One part joins a saw's bow to its hinge. Heights are from the hinge axis, depths from the blade's plane. The bow's drive plate is welded along a line leaning back 40° from vertical, up from depth 36, height 79. A 12 mm web, square to the drive plate, is welded to this part's right side; its underside runs from depth 261, height 347 back to depth 342, height 279. Below, two 20 mm hinge ears meet its right side from height -42, with front faces at depths 50 and 150, up to heights 96 and 42; a stop screw carries it at depth 62, height -42, and an M8 x 25 striker with lock nut works a switch at depth 125. The lift cylinder's 20 mm lugs meet its left side with front faces at depths 195 and 245, around a pin at height 243. Below height 218 the cylinder and its 101 mm spring, centred at depth 230, need the room, for the cylinder swings 11° toward the plate as the bow rises. The cylinder pushes with up to 10.9 kN, and the spring adds up to 6 kN with the bow down; 300 a year.

Everything here meets one plane, so a flat plate welded to its neighbours is the simplest link. I cut it by laser from 20 mm S235, which takes fillet welds on both sides.

The outline follows the neighbours. The lower part runs from depth 40 to 176, enough to back both ears. It stops at 176 because the spring's front reaches depth 179.5. Above height 219, 1 mm clear of the cylinder's body at full lift, the plate steps back over it to carry the two lugs and the web. The sloping front edge lies along the drive plate for 470 mm, so that weld is long.

The bottom edge at height -42 rests directly on the stop screw. For the striker I cut a notch 36 mm wide and 18 mm high with an M8 thread above it. The striker's head and lock nut sit inside the notch, so the plate lands on its stop and not on the striker. At 20 mm thick, the edge leaves 6 mm on each side of that thread.

The model, in CadQuery:

```python
"""Cheek, placed as in the whole saw: the hinge axis is at z = 612, the blade's plane at y = 260; x runs to the right."""

import cadquery as cq

PITCH = {3: 0.5, 4: 0.7, 5: 0.8, 6: 1, 8: 1.25, 9.73: 0.907, 10: 1.5, 12: 1.75, 16: 2, 20: 2.5}  # 9.73 is G1/8
CORE = {3: 2.5, 4: 3.3, 5: 4.2, 6: 5, 8: 6.8, 9.73: 8.8, 10: 8.5, 12: 10.2, 16: 14, 20: 17.5}  # tap drills

RAM_Z = (572, 855)
REST_Z, CHEEK_X, CHEEK_Y = 570, 1266, (300, 436, 598)  # front, back beside the cylinder, back above it
SWITCH_Y = 385
STRIKER = (CHEEK_X + 10, SWITCH_Y, REST_Z + 7.3)  # is set to trip the lower switch as the cut ends
STRIKER_SEAT = REST_Z + 18
LEAN_ANGLE = 40
LEAN = cq.Location((0, 200, 712), (1, 0, 0), 90 - LEAN_ANGLE)
PLATE_Z = (-87, -75)


def block(x, y, z):
    size = (max(x) - min(x), max(y) - min(y), max(z) - min(z))
    return cq.Workplane("XY", origin=(min(x), min(y), min(z))).box(*size, centered=False)


def tapped(point, d, depth):
    """Blind thread going up from point, drilled three pitches deeper."""
    thread = cq.Workplane("XY", origin=point).circle(d / 2).extrude(depth)
    core = cq.Workplane("XY", origin=point).circle(CORE[d] / 2).extrude(depth + 3 * PITCH[d])
    return thread.union(core)


def leaning(y, z):
    """A point of the bow's slope as y and z of the product."""
    point = (LEAN * cq.Location((0, y, z))).toTuple()[0]
    return point[1], point[2]


step = RAM_Z[1] - 24  # the lift cylinder swings under it
fore, waist, back = CHEEK_Y
outline = [(fore, REST_Z), (waist, REST_Z), (waist, step), (back - 55, step), (back, step + 60), leaning(515, PLATE_Z[0]), leaning(45, PLATE_Z[0])]
cheek = (
    cq.Workplane("YZ", origin=(CHEEK_X, 0, 0))
    .polyline(outline)
    .close()
    .extrude(20)
    .cut(block((CHEEK_X, CHEEK_X + 20), (SWITCH_Y - 18, SWITCH_Y + 18), (REST_Z, STRIKER_SEAT)))
    .cut(tapped(STRIKER, 8, 32))
)

result = cheek
```
